- Guides a rail car sideways and wipes clay off the rail. There is one at each end of the car, on one rail only, 2.3 m apart.
- Rail: a steel bar 60 wide and 50 high on a flat girder. Datum: the rail's top and centre line.
- The wheels allow 6 mm of side play either way; the shoes must hold the car within 0.5 mm.
- Fixing face: a 25 mm steel plate, upright, across the rail, its lower edge 12 mm above the rail, with two M8 threads 60 mm apart, 40 mm above the rail. Its position can be a millimetre out after welding.
- Load: up to 6.9 kN m of turning torque on the car, so 3 kN sideways a shoe.
- Speed 0.44 m/s, dry and dusty.
- Room: a switch target stands 60 mm from the rail's centre. 40 a year.

Acetal slides dry on steel and wears before the rail does. Sawn and milled from 20 mm plate and drilled, it needs no mould at 40 a year.

The shoe straddles the rail. Its slot is 60.6 mm wide, which leaves 0.3 mm a side, and it reaches 35 mm down the flanks. That still leaves 15 mm to the girder for dirt to pass. The slot's top runs 0.3 mm over the rail and scrapes it.

The two legs are 19.7 mm wide. Pressed by 3 kN, a leg bears on 20 x 35 mm, or 4.3 MPa, and bends at its root with 3,000 x 17.5 / 1,294 = 41 MPa.

At 100 mm overall width the shoe stays 10 mm off the switch target. The holes are 11 mm for M8 screws, so each shoe is centred on the real rail before it is tightened.

The screws alone do not hold it there. The 3 kN acts 57.5 mm below them, so each must grip against 3.2 kN. Acetal keeps up about 8 kN of clamping under a 24 mm washer, which at a friction of 0.2 grips 1.6 kN. The shoe can then slip 1.5 mm in its holes, where 0.5 mm is allowed. So two 8 x 40 mm spring pins take the side load, 80 mm apart and 24 mm above the rail. The shoe has 8 mm holes for them, and the plate is drilled through these once the shoe is centred. That leaves 8 mm of steel under each pin. Each pin takes 2.2 kN, or 14 MPa on the acetal.

The model, in build123d:

```python
"""Rail shoe. The origin is midway between the screw holes, on the fixing face, 40 above the rail's top; y points up and z away from that face."""

import functools
from collections import namedtuple
from build123d import *

Flat = namedtuple("Flat", "w h t")
SETTING = {8: 11, 12: 16, 16: 20}  # holes that leave a piece room to be set
DECK_Z = 3200
RAIL = (60, 50)
RAIL_Z = DECK_Z + RAIL[1]
RAIL_SHOE, RAIL_SHOE_Z, RAIL_SHOE_BOLTS, RAIL_PLAY = Flat(100, 95, 20), RAIL_Z + 40, 60, 0.3  # the shoe's size, its screws' height and pitch, and its play at each side and on top of the rail
RAIL_SHOE_PINS = (8, 80, 24)  # spring pins: diameter, pitch, height above the rail's top
HANGING = (Align.CENTER, Align.MAX)
PIECES = {}


def listed(**entry):
    """Enters the piece that a make_ function builds in the parts list."""
    def enter(make):
        cached, folder = functools.cache(make), make.__name__.removeprefix("make_")
        cached.piece = folder.replace("_", " ").capitalize()
        PIECES[cached.piece] = entry if "bought" in entry else {"folder": folder, **entry}
        return cached
    return enter


def made(material, finish, **more):
    return listed(material=material, finish=finish, **more)


def rail_wiper(slot):
    with BuildPart() as shoe:
        with BuildSketch():
            with Locations((0, 20)):
                Rectangle(RAIL_SHOE.w, RAIL_SHOE.h, align=HANGING)
            with Locations((0, RAIL_Z - RAIL_SHOE_Z + RAIL_PLAY)):
                Rectangle(slot, RAIL_SHOE.h, align=HANGING, mode=Mode.SUBTRACT)
            with GridLocations(RAIL_SHOE_BOLTS, 0, 2, 1):
                Circle(SETTING[8] / 2, mode=Mode.SUBTRACT)
        extrude(amount=RAIL_SHOE.t)
    return shoe.part


@made("acetal (POM)", "black plastic")
def make_rail_shoe():
    d, pitch, up = RAIL_SHOE_PINS
    with BuildPart() as shoe:
        add(rail_wiper(RAIL[0] + 2 * RAIL_PLAY))
        with Locations((0, RAIL_Z - RAIL_SHOE_Z + up)), GridLocations(pitch, 0, 2, 1):
            Hole(d / 2)  # the plate is drilled through these once the shoe is centred
    return shoe.part


result = make_rail_shoe()
```
